- Job: fit a pneumatic gripper to a robot's tool face when their screw circles don't match.
- Datum: the tool face, z toward the gripper.
- Robot side, 63 mm across: recess 31.5 H7, 6 mm deep; four M6 threads, 12 mm deep, on a 50 mm circle at 45°; a 6 mm dowel hole at 0° on the same circle.
- Gripper side, 80 mm across: pilot bore 36 H7, 4 mm deep; three M6 screws on 66 mm at 60°, 180° and 300°, coming from the gripper; a 6 mm dowel hole at 0°.
- A fixed pin passes alongside, 41.5 mm from the axis at its nearest.
- Peak tilting moment 135 N m. Its mass counts against a 20 kg payload.
- 400 needed yearly.

The gripper's screws sit at 33 mm radius, outside the robot's 31.5 mm rim, so an intermediate disc is needed. I turn it from 7075-T6, which is light and holds a thread well, then drill it from both sides.

It is 80 mm across like the gripper, so it clears the fixed pin by 1.5 mm. Spigots of 5 and 3 mm centre the two sides without touching the bottom of their recesses.

At 14 mm thick, it sinks the four M6 heads below the surface in 7 mm counterbores and leaves 7 mm under them. It also has 14 mm of thread for the gripper's screws, which use 13 mm. Between counterbore and thread 2.5 mm of metal remains. With 135 N m of tilt, a screw on either side takes about 2.7 kN. Both dowels are pressed into this piece.

CAD program (FreeCAD, mm):

```python
"""Gripper adapter."""

import math
import FreeCAD as App
import Part
from FreeCAD import Vector

PLAY = 0.04
LEAD = 0.5  # lead-in chamfers
PITCH = {3: 0.5, 4: 0.7, 5: 0.8, 6: 1, 8: 1.25, 10: 1.5, 12: 1.75, 16: 2, 20: 2.5}
CLEAR = {3: 3.4, 4: 4.5, 5: 5.5, 6: 6.6, 8: 9, 10: 11, 12: 13.5, 16: 18}
del PITCH


def spaced(count, start=0):
    return tuple(start + 360 * k / count for k in range(count))


TOOL_PCD = 50
TOOL_RECESS = 31.5
TOOL_RECESS_H = 6
ADAPTER_T = 14
GRIPPER_PCD = 66
GRIPPER_PILOT = 36
WAIST_D = 80
UP, DOWN = Vector(0, 0, 1), Vector(0, 0, -1)


def polar(r, angle):
    return r * math.cos(math.radians(angle)), r * math.sin(math.radians(angle))


def circle(pcd, angles, z=0):
    return [Vector(*polar(pcd / 2, a), z) for a in angles]


def tight(place, way, d, depth):
    """Reamed undersize: a dowel is pressed in."""
    d -= 0.02 if d < 8 else 0.03
    r = d / 2
    drill_r = round(d - 0.2, 1) / 2
    drilled = depth + 1.5
    mouth = Part.makeCone(r + LEAD, r, LEAD, place, way)
    bore = Part.makeCylinder(r, depth - LEAD, place + way * LEAD, way)
    core = Part.makeCylinder(drill_r, drilled - depth, place + way * depth, way)
    point = Part.makeCone(drill_r, 0, drill_r * math.tan(math.radians(20)), place + way * drilled, way)
    return mouth.multiFuse([bore, core, point])


def spigot_r(d, play=PLAY):
    return (d - play) / 2


def broken(solid, heights, size=LEAD):
    """A turned solid with its round edges at the given heights chamfered."""
    edges = [e for e in solid.Edges
             if isinstance(e.Curve, Part.Circle) and any(abs(e.CenterOfMass.z - z) < 1e-4 for z in heights)]
    return solid.makeChamfer(size, edges)


TOOL_HOLES, TOOL_PIN = circle(TOOL_PCD, spaced(4, 45), ADAPTER_T), circle(TOOL_PCD, [0])[0]
ADAPTER_SUNK, ADAPTER_SPIGOT = 7, 3
GRIPPER_HOLES, GRIPPER_PIN = circle(GRIPPER_PCD, spaced(3, 60), ADAPTER_T), circle(GRIPPER_PCD, [0], ADAPTER_T)[0]

waist = broken(Part.makeCylinder(WAIST_D / 2, ADAPTER_T), [0, ADAPTER_T])
tool_spigot = broken(Part.makeCylinder(spigot_r(TOOL_RECESS), TOOL_RECESS_H - 1, Vector(0, 0, 1 - TOOL_RECESS_H)),
                     [1 - TOOL_RECESS_H])
gripper_spigot = broken(Part.makeCylinder(spigot_r(GRIPPER_PILOT), ADAPTER_SPIGOT, Vector(0, 0, ADAPTER_T)),
                        [ADAPTER_T + ADAPTER_SPIGOT])
adapter = waist.multiFuse([tool_spigot, gripper_spigot]).removeSplitter()

# holes for the flange's screws
adapter = adapter.cut([Part.makeCylinder(CLEAR[6] / 2, ADAPTER_T, p, DOWN) for p in TOOL_HOLES])
# counterbores
adapter = adapter.cut([Part.makeCylinder(11 / 2, ADAPTER_SUNK, p, DOWN) for p in TOOL_HOLES])
# threads for the gripper
adapter = adapter.cut([Part.makeCylinder(6 / 2, ADAPTER_T, p, DOWN) for p in GRIPPER_HOLES])
# hole for the tool's dowel
adapter = adapter.cut(tight(TOOL_PIN, UP, 6, 6.5))
# hole for the gripper's dowel
adapter = adapter.cut(tight(GRIPPER_PIN, DOWN, 6, 6.5))

result = adapter.removeSplitter()
Part.show(result)
```
